For mixing single tubes at up to 3,500 rpm, this part carries a moulded-on rubber cup, 28.5 mm across flats, and locks by hand into a mixer's mount; with the 6 g cup and a 2 g rubber disc it should weigh about 100 g, to suit the counterweight. It drops through a 30.6 mm square opening and turns 45° under four lips, 3.6 mm thick, against about 0.6 N m; below the lips' undersides there are 3 mm to the floor, and detents are set for corners of 3 mm radius that reach 20 mm from the axis. The disc, 24.8 mm across and 4 mm thick, sits inside with its lower face level with those undersides, where a fixed post squeezes it by 0.7 mm; the head is washed with detergent or 70% ethanol, and 3,000 are made a year.

The head must be heavy as well as small, so I cast it in zinc: about 13.8 cm³ x 6.6 g/cm³ = 91 g. In aluminium it would weigh 37 g and upset the balance.

- *Foot:* 30 mm square and 2.5 mm thick, so it passes the opening with 0.3 mm a side and clears the floor by 0.5 mm. Once turned, its corners reach 4.7 mm under the lips.
- *Stem:* round, 29.8 mm across, so it can turn in the square opening, and 4 mm long, which clears the lips by 0.4 mm. Its 24 mm bore grips the rubber disc.
- *Flange:* 55 x 50 mm and 5 mm thick. It holds most of the mass and gives the fingers a grip: 0.6 N m over 55 mm is 11 N.
- *Keys for the rubber:* a ring 2 mm high, and four holes that widen downward from 2.6 to 4.7 mm, so the cup cannot pull out.

Two slides form the top of the foot, and the flange's underside slopes slightly to release them. The casting is painted.

CAD program (CadQuery, mm):

```python
"""Cup head."""

import math
import cadquery as cq

HEIGHT = 114
LOCK = 45
SQUARE = 30
NOSE_R = 3
STEM_BORE = 24
MOUNT_Z = 93.5
LIP_Z = 3
SQUARE_T = 2.5
TRAY_H = 13.5
TRAY_Z = HEIGHT - TRAY_H
STEM_L = TRAY_Z - MOUNT_Z - LIP_Z
FLANGE = (55, 50)
FLANGE_T = 5
CUP_D = 28.5
CUP_KEYS, FLANGE_DRAFT = 17, 0.5  # circle of four holes that key the rubber; rise of the flange's underside


def tan(degrees):
    return math.tan(math.radians(degrees))


def boss(d, length, slope=1, z=0):
    """A drafted round that is d across at height z and widens toward z + length."""
    end = d / 2 + abs(length) * tan(slope)
    direction = cq.Vector(0, 0, math.copysign(1, length))
    return cq.Workplane(obj=cq.Solid.makeCone(d / 2, end, abs(length), cq.Vector(0, 0, z), direction))


def lock_foot():
    """Stem and square foot of a head, hanging from z = 0 as they stand when locked; its round corners ride over the detents"""
    square = (
        cq.Workplane("XY", origin=(0, 0, -STEM_L))
        .rect(SQUARE, SQUARE)
        .extrude(-SQUARE_T)
        .edges("|Z")
        .fillet(NOSE_R)
        .rotate((0, 0, 0), (0, 0, 1), LOCK)
    )
    return (
        boss(SQUARE - 0.2, STEM_L, 0.6, z=-STEM_L)
        .union(square)
        .cut(boss(STEM_BORE, -STEM_L - SQUARE_T, 2.3))
    )


head = (
    cq.Workplane("XY")
    .placeSketch(cq.Sketch().rect(*FLANGE).vertices().fillet(18))
    .extrude(FLANGE_T, taper=2)
    .faces(">Z")
    .edges()
    .fillet(1.5)
)

# draft for the slides under the flange
draft = (
    cq.Workplane("XZ")
    .polyline([(SQUARE / 2, 0), (SQUARE, 0), (SQUARE, FLANGE_DRAFT)])
    .close()
    .revolve(360, (0, 0, 0), (0, 1, 0))
)
head = head.cut(draft).union(lock_foot())

# a ring and four tapered holes key the rubber
ring = boss(CUP_D - 4.5, -2, 5, z=FLANGE_T + 2).cut(boss(CUP_D - 7.5, -2, -5, z=FLANGE_T + 2))
keys = (
    cq.Workplane("XY", origin=(0, 0, FLANGE_T))
    .polarArray(CUP_KEYS / 2, 45, 360, 4)
    .eachpoint(lambda loc: boss(2.6, -FLANGE_T, 12).val().moved(loc))
)

result = head.union(ring).cut(keys)
```
